Design the housing that turns on a robot's lower arm and carries its forearm. Datum: the elbow axis, y to the left, x forward, z up. 

- Elbow reducer: face y −110, pilot 180, sixteen M8 on a 202 circle.
- Its motor, 120 square and 196 long, enters from the left: axis at x 42, face y −38, pilot 95, four M8 on a 98 square.
- Forearm gear case: face x 195, M8 at y ±99.5 and z 32, 104, 238.
- Motor plate, y ±89 and z 18 to 263, lies against x 116 from the front. Its three motors, 80 square, centred at y ±43.5, z 214 and y 40, z 124, must come out rearward.
- Two 34 mm buffers sit on faces at y −126, at x 95, z 150 and x 169, z 53. The arm strikes them sideways.

Elbow torque peaks at 3 kNm. Gear oil inside, dust outside. Yearly need: 400.

Joint faces on four sides of a nearly closed room make this a cored sand casting. Ductile iron takes the buffers' blows.

The box is 216 mm wide with 9 mm side walls. One main core fills it and is held through the rear window, the front and both sides. The motor plate rests on a 12 mm bulkhead with one opening shaped round the three motors, so each can be drawn out through the 170 by 175 rear window. In front of the elbow motor only 7 mm of the bulkhead is left. Five of the six M6 holes for the plate and the dowel hole at y 76, z 46 go through to the motors' room, so these screws and this dowel must be set in sealing compound to hold the gear oil.

At 3 kNm the reducer's screw ring carries 3,000/0.101 = 30 kN, or 1.9 kN a screw, by friction. The same torque on either buffer, 177 mm from the axis, gives 17 kN. One rib therefore runs behind both buffers and stands out to y −158, past their seats.

The elbow motor's pad lies deep inside, reached from the left through an opening 134 mm square. Milling from four sides finishes the faces; the pattern is drawn sideways, so the top and underside have 1.5° of draft.

The model, in FreeCAD:

```python
"""Elbow housing."""

import math
import FreeCAD as App
import Part
from FreeCAD import Vector


class Bolts:
    def __init__(self, axis, at, points, d, length, grip):  # axis: the side of the heads; at: the joint face
        self.axis, self.at, self.points = axis, at, points
        self.d, self.length, self.grip = d, length, grip


def polar(r, angle, centre=(0, 0)):
    return centre[0] + r * math.cos(math.radians(angle)), centre[1] + r * math.sin(math.radians(angle))


def circle_of(r, count, start=0):
    return [polar(r, start + k * 360 / count) for k in range(count)]


def four(a, b, centre=(0, 0)):
    return [(centre[0] + i * a / 2, centre[1] + j * b / 2) for i, j in ((-1, -1), (1, -1), (1, 1), (-1, 1))]


def oblong(u0, u1, v0, v1, r=0):
    return [(u0, v0, r), (u1, v0, r), (u1, v1, r), (u0, v1, r)]


# Seats are (axis, top, floor, d, centre): a bore that opens toward axis
# Holes are (axis, top, floor, d, points)
STOCK = 3  # machining stock on castings
LEAD = -0.5  # lead-in chamfer
DRIVEN = 0.03
PITCH = {3: 0.5, 4: 0.7, 5: 0.8, 6: 1, 8: 1.25, 10: 1.5, 12: 1.75, 14: 2, 16: 2}
CLEARANCE = {3: 3.4, 4: 4.5, 5: 5.5, 6: 6.6, 8: 9, 10: 11, 12: 13.5, 16: 17.5}
PLUG = 12
ELBOW_MOTOR_PILOT, ELBOW_MOTOR_PITCH, ELBOW_MOTOR_FLANGE = 95, 98, 12
MOTOR_SPIGOT = 4
ELBOW_MODULE, ELBOW_PINION_TEETH, ELBOW_WHEEL_TEETH = 1.5, 25, 31
DAMPER_D = 34
DAMPER_SLEEVE_WIDTH = 24
HARNESS_HOLE = 36
HOUSE_HALF, HOUSE_REAR, HOUSE_FRONT, HOUSE_TOP, HOUSE_UNDER, HOUSE_WALL = 108, -82, 195, 277, 5, 9
ELBOW_FACE = -110
ELBOW_MOTOR_FACE = -38
HOOD_FACE = 110
LEDGE = 116
PLATE_FRONT = 140
ELBOW_MOTOR_AT = (ELBOW_MODULE * (ELBOW_PINION_TEETH + ELBOW_WHEEL_TEETH) / 2, 0)
HOUSE_SIDE = [(-40, HOUSE_UNDER, 10), (HOUSE_FRONT + 5, HOUSE_UNDER), (HOUSE_FRONT + 5, HOUSE_TOP), (HOUSE_REAR - 5, HOUSE_TOP - 12), (HOUSE_REAR - 5, 77)]
MOTOR_BOX = [(-37, -81, 14), (112, -93, 14), (170, -90, 10), (186, -20, 14), (186, 30, 14), (166, 104, 10), (-74, 82, 10), (-76, 20, 14)]
ELBOW_HUB = 112
HOOD_BOLTS = Bolts("+Y", HOOD_FACE, [(149, 88), (143, -17), (-58, 65), (-44, -23)], 6, 16, 7)
ELBOW_MOTOR_PAD, ELBOW_MOTOR_ROOM = ([(*p, r) for p in four(side, side, ELBOW_MOTOR_AT)] for side, r in ((110, 5.5), (134, 16)))
ELBOW_MOTOR_SEAT = ("+Y", ELBOW_MOTOR_FACE, ELBOW_MOTOR_FACE - MOTOR_SPIGOT - 1, ELBOW_MOTOR_PILOT, ELBOW_MOTOR_AT)
ELBOW_MOTOR_BOLTS = Bolts("+Y", ELBOW_MOTOR_FACE, four(ELBOW_MOTOR_PITCH, ELBOW_MOTOR_PITCH, ELBOW_MOTOR_AT), 8, 20, ELBOW_MOTOR_FLANGE)
ELBOW_SEAT = ("-Y", ELBOW_FACE, -82, 180)
ELBOW_CASE_BOLTS = Bolts("-Y", ELBOW_FACE, circle_of(101, 16, 11.25), 8, 30, 16)
TOP_SCOOP, TOP_BOSS = [(12, 2), (-80, 118), (110, 118)], (22, 16)
TOP_HOLE = Bolts("+Z", HOUSE_TOP + 3, [TOP_BOSS], 8, 10, 0)
REAR_WINDOW = oblong(-85, 85, 81, 256, 6)
REAR_FACING = oblong(-120, 120, 68, 280, 10)
MOTOR_WAY = [(-3, 81, 6), (82, 81, 6), (82, 159, 6), (76, 168, 5), (85, 177, 6), (85, 256, 11), (9, 256, 6), (0, 250, 5), (-9, 256, 6), (-85, 256, 11), (-85, 172, 6), (-3, 172, 6)]  # the wrist motors come out through the rear
REAR_BOLTS = Bolts("-X", HOUSE_REAR, [*four(190, 48, (0, 167)), *four(190, 144, (0, 167))], 6, 16, 6)
JUNCTION_AT = (-32, 135)
JUNCTION_BOLTS = Bolts("-Y", HOUSE_WALL - HOUSE_HALF, [(JUNCTION_AT[0] + s * 18, JUNCTION_AT[1]) for s in (-1, 1)], 4, 16, HOUSE_WALL)
HARNESS_INLET, INLET_TURN = ("-X", -ELBOW_HUB - 1, 16 - ELBOW_HUB, HARNESS_HOLE, [(-13, 0)]), -42  # turned about the elbow axis to face the lower arm in mid-range
ELBOW_DAMPER_BOLTS = Bolts("-Y", -126, [(95, 150), (169, 53)], 8, 35, DAMPER_SLEEVE_WIDTH)
DAMPER_RIB, DAMPER_RIB_TOP = [(160, 73.5, 4), (187, 66.5, 4), (187, 96, 8), (136, 165, 8), (112.5, 165, 4), (112.5, 135, 4)], -158  # backs both dampers
OUTLET_FACE = ELBOW_FACE
OUTLET_HOLE = ("-Y", ELBOW_FACE, -96, 28, [(90, 216)])
OUTLET_PAD = oblong(70, 176, 186, 246, 12)
OUTLET_BOLTS = Bolts("-Y", OUTLET_FACE, [(112, 196), (167, 216)], 5, 12, 5)
EQUIPMENT_BOLTS = Bolts("-Y", -HOUSE_HALF, four(80, 70, (5, 210)), 8, 10, 0)  # they close the holes for the user's equipment
LIFTING_HOLE = Bolts("+Y", HOOD_FACE, [(111, 238)], 8, 12, 0)
ROOM_PLUGS = ("+Y", HOOD_FACE, 88, PLUG, [(152, -74), (164, -42)])  # into the motors' room, to look for leaked oil
ELBOW_PLUGS = [(axis, -ELBOW_HUB - 1, -84, PLUG, [at]) for axis, at in (("-X", (-73, 0)), ("-Z", (0, -73)))]  # filler and drain
PLATE_POCKET = oblong(-90, 90, 17, 264, 10)
BULKHEAD = 12
PLATE_BOLTS = Bolts("+X", LEDGE, [(-74, 156), (-30, 136), (-74, 90), (-62, 30), (62, 30), (76, 68)], 6, 25, 13)
RIM_BOLTS = Bolts("+X", LEDGE, [(-83.5, 257), (0, 258), (83.5, 257), (84, 168)], 4, 30, PLATE_FRONT - LEDGE)  # in lugs between the motors' corners
PLATE_DOWELS = [(-74, 124), (76, 46)]
CASE_DOWELS = [(-100, 175), (100, 66)]
DOWEL = 8
DOWEL_DEPTH = 8.5
GUIDE_SUNK = 12
CASE_BOLTS = Bolts("+X", HOUSE_FRONT, [(s * 99.5, z) for s in (-1, 1) for z in (32, 104, 238)], 8, 40, 25)
MARK, MARK_DEPTH = 4, 5
ELBOW_ZERO = ("-X", -ELBOW_HUB, 1 - ELBOW_HUB + MARK_DEPTH, MARK, [(ELBOW_FACE + 7, 0)])
DIRECTIONS = {"X": ((1, 0, 0), (0, 1, 0), (0, 0, 1)), "Y": ((0, 1, 0), (1, 0, 0), (0, 0, 1)), "Z": ((0, 0, 1), (1, 0, 0), (0, 1, 0))}


def sign(axis):
    return -1 if axis[0] == "-" else 1


def spot(axis, along, at=(0, 0)):
    a, u, v = (Vector(*d) for d in DIRECTIONS[axis[-1]])
    return a * along + u * at[0] + v * at[1]


def across(axis, along):
    """The origin and the two directions of a plane across an axis."""
    return spot(axis, along), spot(axis, 0, (1, 0)), spot(axis, 0, (0, 1))


def segments(outline):
    """The lines (start, None, end) and arcs (start, middle, end) of an outline."""
    corners = []
    for before, corner, after in zip([outline[-1], *outline], outline, [*outline[1:], outline[0]]):
        p, r = complex(*corner[:2]), corner[2] if len(corner) > 2 else 0
        a, b = ((complex(*q[:2]) - p) / abs(complex(*q[:2]) - p) for q in (before, after))
        half = math.acos(max(-1, min(1, (a / b).real))) / 2
        if r > 0 and abs(a + b) > 1e-6:
            leg = r / math.tan(half)
            corners.append((p + a * leg, p + (a + b) / abs(a + b) * (r / math.sin(half) - r), p + b * leg))
        else:
            corners.append((p, None, p))
    runs = [run for corner, following in zip(corners, [*corners[1:], corners[0]]) for run in (corner, (corner[2], None, following[0]))]
    return [run for run in runs if abs(run[2] - run[0]) > 1e-6]


def grown(outline, by):
    """The outline, which runs counterclockwise, moved outward."""
    moved = []
    for before, corner, after in zip([outline[-1], *outline], outline, [*outline[1:], outline[0]]):
        p, r = complex(*corner[:2]), corner[2] if len(corner) > 2 else 0
        a, b = (d / abs(d) for d in (p - complex(*before[:2]), complex(*after[:2]) - p))
        p += -1j * (a + b) * by / (1 + (b / a).real)
        moved.append((p.real, p.imag, r and max(r + math.copysign(1, (b / a).imag) * by, 0.5)))
    return moved


def sketch(outline, origin, u, v):
    """The closed wire of an outline on the plane of u and v."""
    edges = []
    for run in segments(outline):
        start, middle, end = (None if p is None else origin + u * p.real + v * p.imag for p in run)
        edges.append((Part.Arc(start, middle, end) if middle is not None else Part.LineSegment(start, end)).toShape())
    return Part.Wire(edges)


def turned(profile, axis="Z", centre=(0, 0), start=0):
    """A profile of (radius, height) revolved from the angle start, where its seam lies."""
    origin, along, out = spot(axis, 0, centre), spot(axis, 1), spot(axis, 0, polar(1, start))
    return Part.Face(sketch(profile, origin, out, along)).revolve(origin, along, 360)


def prism(outline, axis, start, end):
    return Part.Face(sketch(outline, *across(axis, start))).extrude(spot(axis, end - start))


def drafted(outline, axis, parting, *ends):
    """An outline drawn from the parting to each end with 1.5 degrees of draft."""
    rows = [(at, grown(outline, -abs(at - parting) * math.tan(math.radians(1.5)))) for at in sorted((parting, *ends))]
    return Part.makeLoft([sketch(row, *across(axis, at)) for at, row in rows], True, True)


def rounds(axis, start, end, d, points=((0, 0),)):
    return [Part.makeCylinder(d / 2, abs(end - start), spot(axis, min(start, end), p), spot(axis, 1)) for p in points]


def bored(axis, top, floor, d, centre=(0, 0)):
    r, lead = d / 2, -LEAD
    return turned([(0, floor), (r, floor), (r, top - sign(axis) * lead), (r + lead, top), (0, top)], axis, centre)


def faced(axis, at, outline=oblong(-1200, 1200, -1200, 1200), height=20):
    return prism(outline, axis, at, at + sign(axis) * height)


def thread_depth(bolts):
    return math.ceil(bolts.length - bolts.grip + 1.5 * PITCH[bolts.d])


def drill_depth(bolts):
    return thread_depth(bolts) + math.ceil(1.5 * PITCH[bolts.d] + 0.1)


def tapped(bolts, through=0):
    s = sign(bolts.axis)
    holes = rounds(bolts.axis, bolts.at, bolts.at - s * (through or thread_depth(bolts)), bolts.d, bolts.points)
    if not through:
        holes += rounds(bolts.axis, bolts.at, bolts.at - s * drill_depth(bolts), round(bolts.d - PITCH[bolts.d] + 0.001, 1), bolts.points)
    return holes


def cleared(bolts):
    """Clearance holes."""
    return rounds(bolts.axis, bolts.at, bolts.at + sign(bolts.axis) * bolts.grip, CLEARANCE[bolts.d], bolts.points)


def housing_outside():
    house = drafted(HOUSE_SIDE, "Y", 0, -HOUSE_HALF, HOUSE_HALF)
    house = house.makeFillet(12, [e for e in house.Edges if abs(e.CenterOfMass.y) > HOUSE_HALF - 1 and e.CenterOfMass.z > HOUSE_TOP - 20])
    step = [Vector(x, y, HOUSE_TOP + z) for (x, y), z in zip(TOP_SCOOP, (-10, -19, -6))]
    house = house.cut(Part.Face(Part.makePolygon([*step, step[0]])).extrude(Vector(-0.6, -0.3, 1) * 30))
    added = [
        turned([(0, HOUSE_TOP - 16), (13, HOUSE_TOP - 16), (9, HOUSE_TOP + 3, 3), (0, HOUSE_TOP + 3)], centre=TOP_BOSS),
        drafted(grown(MOTOR_BOX, 2), "Y", 0, -54, HOOD_FACE + STOCK),
        turned([(0, ELBOW_FACE - STOCK), (ELBOW_HUB - 1, ELBOW_FACE - STOCK), (ELBOW_HUB + 1, 0), (ELBOW_HUB - 2, 18, 10), (0, 18)], "Y", start=138.5),
    ]
    for at, start in zip(ELBOW_DAMPER_BOLTS.points, (0, 75)):  # the seams lie in the rib
        added.append(turned([(0, -104), (24, -104), (22.5, ELBOW_DAMPER_BOLTS.at - STOCK), (0, ELBOW_DAMPER_BOLTS.at - STOCK)], "Y", at, start))
    added += [
        drafted(DAMPER_RIB, "Y", -104, DAMPER_RIB_TOP),
        turned([(0, 100), (16, 100), (13, HOOD_FACE + STOCK), (0, HOOD_FACE + STOCK)], "Y", *LIFTING_HOLE.points),
        drafted(OUTLET_PAD, "Y", -104, OUTLET_FACE - STOCK),
    ]
    return house.multiFuse(added).removeSplitter()


def housing_room():
    inside, bulkhead = HOUSE_HALF - HOUSE_WALL, LEDGE - BULKHEAD
    hub_bottom, hub_r = ELBOW_MOTOR_FACE + STOCK, ELBOW_HUB - 2
    room = prism([(HOUSE_REAR + 14, 80, 6), (bulkhead, 80, 6), (bulkhead, 263, 6), (-42, 256, 6), (HOUSE_REAR + 14, 249, 6)], "Y", -inside, 72)  # wrist motors
    room = room.cut(turned([(0, -HOUSE_HALF), (hub_r, -HOUSE_HALF), (hub_r, hub_bottom), (0, hub_bottom)], "Y"))
    motor_room = prism(ELBOW_MOTOR_ROOM, "Y", ELBOW_MOTOR_FACE - 2, HOOD_FACE + 20)  # elbow motor
    motor_room = motor_room.cut(prism(ELBOW_MOTOR_PAD, "Y", ELBOW_MOTOR_FACE - 2, ELBOW_MOTOR_FACE + STOCK))
    return room.multiFuse([
        prism(oblong(HOUSE_REAR + 14, bulkhead, 80, 242, 6), "Y", 0, inside),
        *rounds("Y", ELBOW_MOTOR_FACE + STOCK, 9, 2 * (ELBOW_HUB - 10)),
        prism(REAR_WINDOW, "X", HOUSE_REAR - 20, HOUSE_REAR + 20),
        motor_room,
        prism(oblong(-56, -20, 2, 52, 10), "Y", inside - 10, HOOD_FACE + 20),  # its leads
        prism([(-29, -71, 8), (160, -81, 8), (175, -22, 8), (175, -5, 6), (bulkhead, -5, 6), (bulkhead, 90), (-64, 90), (-66, 20, 8)], "Y", ELBOW_MOTOR_FACE + STOCK, inside - 3),
        prism(grown(PLATE_POCKET, 2), "X", LEDGE + STOCK, HOUSE_FRONT + 20),  # gears
        prism(MOTOR_WAY, "X", HOUSE_REAR, LEDGE + 8),
        turned([(0, ELBOW_FACE - 40), (84, ELBOW_FACE - 40), (87, ELBOW_FACE - STOCK), (86, -62, 6), (60, -54, 6), (0, -54)], "Y"),  # elbow reducer
        *rounds("Y", -60, -30, 60, [ELBOW_MOTOR_AT]),
    ]).removeSplitter()


part = housing_outside().cut(housing_room()).removeSplitter()
for cutter in (
    faced("+X", HOUSE_FRONT),
    faced("-X", HOUSE_REAR, REAR_FACING),
    faced("+Y", HOOD_FACE),
    *rounds("-Y", ELBOW_DAMPER_BOLTS.at, DAMPER_RIB_TOP, DAMPER_D + 1, ELBOW_DAMPER_BOLTS.points),
    *rounds("-Y", ELBOW_FACE, ELBOW_FACE - 5, 2 * ELBOW_HUB + 2),
    faced("-Y", OUTLET_FACE, grown(OUTLET_PAD, 4)),
    faced("+X", LEDGE, PLATE_POCKET, STOCK + 1),
    faced("+Y", ELBOW_MOTOR_FACE, ELBOW_MOTOR_PAD, STOCK + 1),
    bored(*ELBOW_SEAT),
    bored(*ELBOW_MOTOR_SEAT),
):
    part = part.cut(cutter)
part = part.removeSplitter()

drilled = []
for bolts in (ELBOW_CASE_BOLTS, ELBOW_MOTOR_BOLTS, CASE_BOLTS, PLATE_BOLTS, REAR_BOLTS, HOOD_BOLTS, ELBOW_DAMPER_BOLTS, OUTLET_BOLTS, LIFTING_HOLE, TOP_HOLE, RIM_BOLTS):
    drilled += tapped(bolts)
drilled += rounds("+X", LEDGE, LEDGE - DOWEL_DEPTH, DOWEL - DRIVEN, PLATE_DOWELS)
drilled += rounds("+X", HOUSE_FRONT, HOUSE_FRONT - GUIDE_SUNK - 0.5, DOWEL - DRIVEN, CASE_DOWELS)
drilled += tapped(EQUIPMENT_BOLTS, HOUSE_WALL)
drilled += cleared(JUNCTION_BOLTS)
drilled += rounds(*ELBOW_ZERO)
drilled += [inlet.rotated(Vector(0, 0, 0), Vector(0, 1, 0), INLET_TURN) for inlet in rounds(*HARNESS_INLET)]
for holes in (OUTLET_HOLE, ROOM_PLUGS, *ELBOW_PLUGS):
    drilled += rounds(*holes)

result = part.cut(drilled).removeSplitter()
Part.show(result)
```
